When our 12 kg gripper is parked on a bench, it stands on its two jaws. As the hoist goes slack, the jaws have to slide 30 mm outward on whatever the bench is made of. The mechanism pushes each jaw outward with only about 21 N at the start, and bare steel tends to stick.

Give each jaw two feet. They go into the underside of a steel bar 18 mm wide, in blind holes reamed to 6 mm and 10 mm deep, with a small lead-in. They must stay put when the gripper is lifted and be replaceable when worn. We need 120 a year, for a room where things get wiped damp.

Each jaw carries half the weight, 59 N. With steel at a friction of about 0.4, sliding takes 24 N, more than the 21 N available. Acetal at about 0.2 takes 12 N. So the feet are acetal buttons, turned from rod.

The head is 10 mm across, well inside the 18 mm bar. A quarter of the gripper's weight, 29 N, presses on it with about 0.4 MPa, so size is no problem. It stands 3 mm proud, which keeps the steel off the bench and gives something to wear away. A 0.3 mm chamfer round the face helps it over scratches.

A 6.1 mm peg in the 6 mm hole holds by its press fit alone, with no screw or glue, and a worn foot can be prised out. The peg is 8 mm long, so the head seats before the peg reaches the bottom.

The part in build123d (millimetres):

```python
"""Claw sole."""

from build123d import *

GLIDE_LEAD = 0.3
PEG_D = 6.1
SOLE_D = 10
SOLE_H = 3
SOLE_PEG_L = 8
UP = (Align.CENTER, Align.CENTER, Align.MIN)
DOWN = (Align.CENTER, Align.CENTER, Align.MAX)
head_d = SOLE_D
head_h = SOLE_H
peg_d = PEG_D
peg_l = SOLE_PEG_L

with BuildPart() as glide:
    Cylinder(head_d / 2, head_h, align=UP)
    chamfer(glide.edges().group_by(Axis.Z)[-1], GLIDE_LEAD)
    Cylinder(peg_d / 2, peg_l, align=DOWN)
    chamfer(glide.edges().group_by(Axis.Z)[0], GLIDE_LEAD)

result = glide.part
```
